- Holds the waist's turning drive upright on top of a robot's pedestal.
- Datum: top face of the mount below, z = 0, on the turning axis.
- Mount: an 88 mm opening, and six 4.5 mm holes on a 98 mm circle, the first at 0°. M4 screws rise 10 mm out of them.
- Drive: body 87.96 mm across. Its flange is 102 mm across and 5 mm thick, with its underside at z = 71. It has six 4.5 mm holes on a 95 mm circle, the first at 30°. The body reaches down past z = 0.
- A cover ring, 108 mm outside, lies on the flange at z = 76. Its M4 screws reach 9 mm below the flange.
- Loads: 229 N m about the axis at peak, 132 N m of tilting, 520 N of weight.
- Indoors. 200 a year.

The drive has to be centred, held square and kept from turning. A thick tube does all three, so I turn it from 6061 tube and drill and tap both ends in a jig.

The bore is 88 mm, which gives the drive's body 0.04 mm of play. The outside is 108 mm, flush with the cover ring. The 10 mm wall between them has room for M4 threads from both ends. The upper six are turned 30° from the lower six, as the neighbours' holes are.

The top is recessed 4.9 mm deep and 102.4 mm across, so the flange sinks in and the cover ring hides the joint. The rim ends at z = 75.9, 0.1 mm below the flange's upper face, so that the ring presses on the flange alone. A recess of the full 5 mm would leave no gap between ring and rim: if the flange were a few hundredths thinner than the recess is deep, the ring would bear on the rim and the screws wouldn't fully clamp the drive.

Torque passes by friction. On the 95 mm circle, 229 N m needs 229 / (6 × 0.15 × 0.0475) = 5.4 kN a screw. That calls for class 12.9 screws and the full 9 mm of thread in this soft alloy.

The part in build123d (millimetres):

```python
"""Yaw housing."""

import math
from dataclasses import dataclass
from build123d import *

ADAPTER_TOP = 847
YAW_Z = 936
YAW_D = 108


@dataclass(frozen=True)
class Drive:
    """One size of joint drive. Its origin is the middle of the output face, and z runs into the drive."""

    name: str
    gear: tuple  # strain wave cup set: size, ratio, the mean N m that it bears, grams
    torque: tuple  # rated and peak at the output, N m: 70% of motor times ratio, and up to twice that, within what the reducer bears
    spline: tuple  # circular spline: outside, width, bolt circle, bolt
    cup: tuple  # flexspline: length, pitch diameter, boss, its bore
    boss: tuple  # screws of the flexspline, class 12.9: number, circle, thread, length
    ring: tuple  # crossed roller bearing: width of the outer ring, diameter of the inner one
    output: tuple  # screws into the inner ring: number, circle, thread
    mount: tuple  # screws of the flange: number, circle, thread, angle of the first
    body: float
    flange: float
    motor: tuple  # stator: outside, stack, end winding, bore; rotor bore
    rating: tuple  # motor: N m, grams of stator and rotor
    shaft: tuple  # bearing bore, bearing outside, shaft bore
    tube: tuple  # outside, bore
    brake: tuple  # outside, height, N m; it stands inside the stator's rear end winding
    back: tuple  # the room under the board: across, and from the end of the stack to the board
    board: tuple  # outside, screw circle, x and y of the bus plugs
    tie: tuple  # through bolts: number, length, thickness of the web that they screw into
    square: float = 0  # across the flats of a flange that has them

    ring_end = property(lambda s: RING_SETBACK + s.ring[0])
    seat = property(lambda s: s.ring_end + 3)
    cup_floor = property(lambda s: s.ring_end + 0.5)
    boss_top = property(lambda s: s.cup_floor + 3)
    spline_seat = property(lambda s: s.cup_floor + s.cup[0])
    shaft_front = property(lambda s: s.spline_seat - 4)
    web = property(lambda s: s.spline_seat + s.spline[1])
    front_bearing = property(lambda s: s.web + 0.2)
    web_end = property(lambda s: s.web + s.tie[2])
    stack = property(lambda s: s.web_end + WINDING_AIR + s.motor[2])
    stack_end = property(lambda s: s.stack + s.motor[1])
    rear = property(lambda s: s.stack_end + s.motor[2] + WINDING_AIR)
    floor = property(lambda s: s.rear + 1.8)
    brake_seat = property(lambda s: s.stack_end + WINDING_AIR + BRAKE_FLOOR)
    brake_top = property(lambda s: s.brake_seat + s.brake[1])
    rear_bearing = property(lambda s: s.brake_seat - BEARING_W)
    nose = property(lambda s: s.rear_bearing - THRUST_LIP)
    rim = property(lambda s: s.stack_end + s.back[1])
    disc_seat = property(lambda s: s.rim - CODE_DISC_GAP - CODE_DISC_T)
    tie_head = property(lambda s: s.web_end - 0.1 - s.tie[1])
    lead_r = property(lambda s: s.back[0] / 2 + 2.3)


RING_SETBACK = 2
FLANGE_T = 5
BEARING_W = 4
LEAD_IN = 0.4
WINDING_AIR = 0.4
BRAKE_FLOOR = 1.1
THRUST_LIP = 1
CODE_DISC_T = 0.5
CODE_DISC_GAP = 1.7
WAIST = Drive("Waist", (25, 160, 140, 420), (132, 229), (85, 10, 75, 4), (21.8, 63.5, 40, 20), (8, 30, 6, 16), (13, 62), (8, 48, 6), (6, 95, 4, 30), 88, 102,
              (85, 11, 5.5, 63, 51), (1.18, 307, 85), (25, 32, 21), (19.5, 17), (62, 14, 1.35), (66, 19.5), (86, 79, 15, -23), (12, 45, 6))
METRIC = {2: (0.4, 2.4, 3.8, 4.4), 2.5: (0.45, 2.9, 4.5, 5.2), 3: (0.5, 3.4, 5.5, 6.2), 4: (0.7, 4.5, 7, 7.8), 5: (0.8, 5.5, 8.5, 9.5), 6: (1, 6.6, 10, 11),
          8: (1.25, 9, 13, 14.5), 10: (1.5, 11, 16, 17.5), 16: (2, 17.5, 24, 26)}
X = Vector(1, 0, 0)
Z = Vector(0, 0, 1)


def facing(way, *points):
    """Places whose z points along way: mouths of holes, and seats of screw heads."""
    return [Plane(p, z_dir=way).location for p in points]


def bolt_circle(number, across, z, way, start=0):
    turns = [math.radians(start + 360 * k / number) for k in range(number)]
    return facing(Z * way, *[(across / 2 * math.cos(t), across / 2 * math.sin(t), z) for t in turns])


def moved(frame, places):
    return [frame * p for p in places]


def half_section(*points):
    """The outline (r, z) of a round piece."""
    return Face(Wire.make_polygon([(r, 0, z) for r, z in points]))


def spun(*points):
    return Solid.revolve(half_section(*points), 360, Axis.Z)


def thread_hole(d, grip):
    """A blind tapped hole for a screw that enters by grip: thread, run-out of the tap, and the drill's point."""
    pitch = METRIC[d][0]
    core, end = (d - pitch) / 2, grip + 1.5 * pitch
    floor = end + 1.6 * pitch
    return spun((0, 0), (d / 2, 0), (d / 2, -end), (core, -end), (core, -floor), (0, -floor - core * math.tan(math.radians(20))))


def cut(places, cutter):
    with Locations(*places):
        add(cutter, mode=Mode.SUBTRACT)


def mount_holes(s, z, way=-1):
    return bolt_circle(s.mount[0], s.mount[1], z, way, s.mount[3])


YAW_PCD = 98
RIM_GAP = 0.1  # the rim ends this far below the cover ring, which so presses on the drive's flange alone
YAW = Plane((0, 0, YAW_Z), x_dir=X, z_dir=-Z).location  # frame of the drive
YAW_SEAT = YAW_Z - WAIST.seat


def yaw_housing_profile():
    r, bore, top, seat = YAW_D / 2, WAIST.body / 2, YAW_SEAT + FLANGE_T - RIM_GAP - ADAPTER_TOP, YAW_SEAT - ADAPTER_TOP
    return [(bore, 0), (r - 0.5, 0), (r, 0.5), (r, top), (WAIST.flange / 2 + 0.2, top), (WAIST.flange / 2 + 0.2, seat), (bore + LEAD_IN, seat), (bore, seat - LEAD_IN)]


with BuildPart() as housing:
    revolve(half_section(*yaw_housing_profile()), Axis.Z)
    cut(moved(Pos(0, 0, -ADAPTER_TOP) * YAW, mount_holes(WAIST, WAIST.seat)), thread_hole(4, 9))
    cut(bolt_circle(6, YAW_PCD, 0, -1), thread_hole(4, 10))

result = housing.part
```
